Hand knob for a rotary switch on a cabinet door, turned 60° either way from OFF. Distances run along the axis from the front face of the switch's frame.

- Shaft: 5 mm square with 0.4 mm corner radii. Its tip stands at 14 mm less the panel's thickness, which is 1 to 5 mm.
- An M3 x 10 screw enters the tip by 5 mm. Its head is 5.6 mm wide, over a 1 mm lock washer of the same width and a spacer 5 mm wide and 2 mm long. On panels over 3 mm the spacer sits on the shaft's tip instead.
- Two hooks, 12.5 mm from the axis, stand 0.5 mm proud of the frame. Within a 21 mm circle the frame is open 5 mm deep.
- Switching takes up to 1 N m; a full hand gives 3 N m against the end stop.
- A pale inlay, 2.8 mm wide, marks the end that points up at OFF.
- Swept radius: at most 25 mm.
- It must not feed a flame.
- Yearly need: 100,000.

A full hand of 3 N m has to pass through a 5 mm square, and one knob has to suit every panel from 1 to 5 mm. Glass-filled polyamide, PA6-GF30 V0, is stiff enough for the socket and can be moulded in one shot.

- **Socket:** 5.15 mm square at its floor, 12 mm deep, of which 2 mm is a hub behind the skirt. With the spacer inside, 10 mm still grips. Each flat is pressed on half its width, 2.1 mm without the rounding: 3000 / (4 x 1.05 x 2.1 x 10) = 34 MPa if evenly spread. Play and draft concentrate it, so this needs a test.
- **Height over the frame:** the socket's floor lies 10 mm ahead of the skirt's rear. The gap is 4 - 3 = 1 mm on a 3 mm panel, and 4 + 2 - 5 = 1 mm on a 5 mm one.
- **Lever:** its tail reaches 23.3 mm from the axis, so 1 N m takes 1000 / 23.3 = 43 N at the end.
- **Corings from behind:** they leave side walls of about 2 mm, which limits sink marks.
- **Sloping face:** a pocket in it holds the inlay where the operator sees it.

CAD program (OpenSCAD, mm):

```openscad
// Knob. z runs from the rear of its skirt toward the operator, and y points up at OFF.

$fn = 96;
eps = 0.01;

DRAFT = 0.6;  // degrees, on moulded walls
LEAN = tan(DRAFT);
SLIP = 0.1;  // a side, round the inlay
EDGE_R = 0.6;
WALL = 1.8;
CORE_R = 0.6;
KNOB_H = 22.5;
SKIRT_D = 27;
SKIRT_H = 5.5;
LEVER_W = 9.4;
LEVER_ROOT = 11.2;
COVE = 1.2;
TAIL = 23.3;
TAIL_Z = 8.5;
NOSE = 5.3;
SLOPE = 27;
KNOB_BORE = 6.2;
HUB_D = 9.2;
HUB_L = 2;
SOCKET_DEPTH = 10;
KNOB_WEB = 2;
KNOB_HOLE = 3.4;
CORING_W = 6.4;
CORING_ROOF = 2.8;
CORINGS = [[-21.5, -14, TAIL_Z], [-11, -5, 0], [5, 10.5, 0]];  // in the lever: from, to, mouth
POINTER_W = 2.8;
POINTER_FROM = 8.2;
POINTER_TO = 15.7;
POINTER_T = 1.4;
SQUARE = 5;
SQUARE_PLAY = 0.15;
SQUARE_R = 0.4;
SKIN = 1.1;

SIDE_LEAN = atan((LEVER_ROOT - LEVER_W) / 2 / (KNOB_H - SKIRT_H));  // degrees, on the lever's sides

// Height of the knob's sloping face.
function slope_y(z) = NOSE + (KNOB_H - z) * tan(SLOPE);

function tail_y(z) = -TAIL + (z - TAIL_Z) * LEAN;

// Half the lever's width.
function side_x(z) = LEVER_W / 2 + (KNOB_H - z) * tan(SIDE_LEAN);

// Round cutter from z = start to z = end, which narrows toward the end and overshoots its mouth.
module drafted(r, start, end) {
    length = abs(end - start);
    translate([0, 0, start])
        rotate([end < start ? 180 : 0, 0, 0])
            translate([0, 0, -eps])
                cylinder(h = length + eps, r1 = r + eps * LEAN, r2 = r - length * LEAN);
}

// The same with a rounded rectangle as its mouth.
module drafted_rectangle(size, r, start, end) {
    hull()
        for (x = [-1, 1], y = [-1, 1])
            translate([x * (size[0] / 2 - r), y * (size[1] / 2 - r), 0])
                drafted(r, start, end);
}

module pointer_section(grow = 0) {
    low = POINTER_FROM - grow;
    high = POINTER_TO + grow;
    polygon([for (p = [[low, -eps], [high, -eps], [high, POINTER_T], [low, POINTER_T]])
        [slope_y(p[0]) - p[1], p[0]]]);
}

// Fits the shaft at its floor and widens toward its mouth.
module shaft_socket(side, mouth, floor_z) {
    grow = abs(floor_z - mouth) * LEAN;
    drafted_rectangle([side + 2 * grow, side + 2 * grow], SQUARE_R + grow, mouth, floor_z);
}

// Runs down into the skirt.
module lever() {
    hull()
        for (z = [0, KNOB_H - EDGE_R], side = [-1, 1])
            for (y = [tail_y(z) + EDGE_R / cos(DRAFT), slope_y(z) - EDGE_R / cos(SLOPE)])
                translate([side * (side_x(z) - EDGE_R / cos(SIDE_LEAN)), y, z])
                    sphere(EDGE_R);
}

// Fillets between the lever's sides and the skirt.
module coves() {
    steps = 24;
    cz = SKIRT_H + COVE;
    cx = side_x(cz) + COVE / cos(SIDE_LEAN);
    inner = LEVER_ROOT / 2 - COVE;
    arc = [for (i = [0 : steps])
        let (a = 180 + SIDE_LEAN + (90 - SIDE_LEAN) * i / steps)
        [cx + COVE * cos(a), cz + COVE * sin(a)]];
    for (m = [0, 1])
        mirror([m, 0, 0])
            rotate([90, 0, 0])
                linear_extrude(SKIRT_D, center = true)
                    polygon(concat(
                        [[cx, SKIRT_H - eps], [inner, SKIRT_H - eps], [inner, arc[0][1]]],
                        arc));
}

module body() {
    intersection() {
        union() {
            translate([-SKIRT_D, -SKIRT_D, -1])
                cube([2 * SKIRT_D, 2 * SKIRT_D, SKIRT_H + 1]);
            lever();
            coves();
        }
        union() {
            rotate_extrude()
                polygon([
                    [0, 0],
                    [SKIRT_D / 2 - SKIRT_H * LEAN, 0],
                    [SKIRT_D / 2, SKIRT_H],
                    [SKIRT_D / 2, SKIRT_H + KNOB_H],
                    [0, SKIRT_H + KNOB_H]
                ]);
            translate([-SKIRT_D / 2, -TAIL - SKIRT_D / 2, TAIL_Z])
                cube([SKIRT_D, SKIRT_D, KNOB_H]);
        }
    }
}

// Corings from behind
module skirt_coring() {
    depth = SKIRT_H - WALL;
    rotate_extrude()
        polygon([
            [HUB_D / 2 - eps * LEAN, -eps],
            [SKIRT_D / 2 - WALL + eps * LEAN, -eps],
            [SKIRT_D / 2 - WALL - depth * LEAN, depth],
            [HUB_D / 2 + depth * LEAN, depth]
        ]);
}

module lever_corings() {
    intersection() {
        for (c = CORINGS)
            translate([0, (c[0] + c[1]) / 2, 0])
                drafted_rectangle([CORING_W, c[1] - c[0]], 2 * CORE_R, c[2],
                    c[0] < 0 ? KNOB_H - WALL : POINTER_TO + SKIN);
        // Leaves a roof under the sloping face
        rotate([90, 0, 90])
            linear_extrude(2 * CORING_W, center = true)
                polygon([
                    [-TAIL, -1],
                    [slope_y(-1) - CORING_ROOF, -1],
                    [NOSE - CORING_ROOF, KNOB_H],
                    [-TAIL, KNOB_H]
                ]);
    }
}

difference() {
    union() {
        difference() {
            body();
            skirt_coring();
            lever_corings();
        }
        translate([0, 0, -HUB_L])
            cylinder(h = HUB_L + eps, d = HUB_D);
    }
    shaft_socket(SQUARE + SQUARE_PLAY, -HUB_L, SOCKET_DEPTH);
    drafted(KNOB_BORE / 2, KNOB_H, SOCKET_DEPTH + KNOB_WEB);
    cylinder(h = KNOB_H, d = KNOB_HOLE);
    rotate([90, 0, 90])
        linear_extrude(POINTER_W + 2 * SLIP, center = true)
            pointer_section(SLIP);
}
```
